Add a divider to the card holder on the end door. The holder's face is upright sheet steel, 2 mm thick and 160 mm high, and cards hang on it in two stacks, left and right of the middle. The divider stands out from the face between them.

A cord crosses the face 36 mm above its bottom edge. It is anchored at both sides 10 mm out, and the divider should prop it at least 25 mm out in the middle, so that thick stacks fit under it. Higher up, a low edge is enough, as hands reach in there. The cord presses with about 20 N. 30 a year; it is painted with the holder.

The two tasks sit at different heights, so the outline follows them. Low down the rib is deep to prop the cord; higher up it only parts the cards.

But for its rounded foot, it starts 38 mm deep and slopes to 8 mm over 90 mm of height, then goes on at 8 mm. Welded on with its foot 8 mm above the holder's bottom edge, it is 38 − 30 × 28/90 = 29 mm deep where the cord crosses. Its total height of 146 mm stays within the face's 160 and leaves both folded edges free of weld.

It is a flat piece of 2 mm DC01, laser-cut, welded edge-on and powder coated with the holder. The same thickness as the face welds evenly, and the cord pushes in the rib's own plane, where 20 N is nothing to it.

The foot's outer corner is rounded to a radius of 10 mm, and the top one, where hands reach in, to 5 mm. Left sharp, the foot's corner would be a 72° point, 38 mm out from the face and about 1 m above the floor, where it could catch a hip or a hand; tumbling breaks the edges but leaves the point. Rounded, the rib stands 34 mm out at most. The larger curve ends 13 mm above the foot, and the cord crosses at 28 mm, so it is still propped 29 mm out.

The model, in FreeCAD:

```python
"""Holder rib. X points out from the holder's face and Y up; the origin is the foot at the face, 8 mm above the holder's bottom edge."""

import FreeCAD as App
import Part
from FreeCAD import Vector


def upright_edge(shape, x, y):
    """Finds the edge along Z that stands at x, y."""
    return [e for e in shape.Edges
            if all(abs(v.X - x) < 1e-4 and abs(v.Y - y) < 1e-4 for v in e.Vertexes)]


HOLDER_Z = (981, 1141)
HOLDER_T = 2
HOLDER_RIB = 38  # depth at the foot, before its corner is rounded
FOOT_R, TOP_R = 10, 5  # the outer corners, which a hip or a hand can meet

height = HOLDER_Z[1] - HOLDER_Z[0] - 14
outline = [(0, 0), (HOLDER_RIB, 0), (8, 90), (8, height), (0, height), (0, 0)]
rib = Part.Face(Part.makePolygon([Vector(x, y, 0) for x, y in outline])).extrude(Vector(0, 0, HOLDER_T))
rib = rib.makeFillet(FOOT_R, upright_edge(rib, HOLDER_RIB, 0))
rib = rib.makeFillet(TOP_R, upright_edge(rib, 8, height))

result = rib
Part.show(result)
```
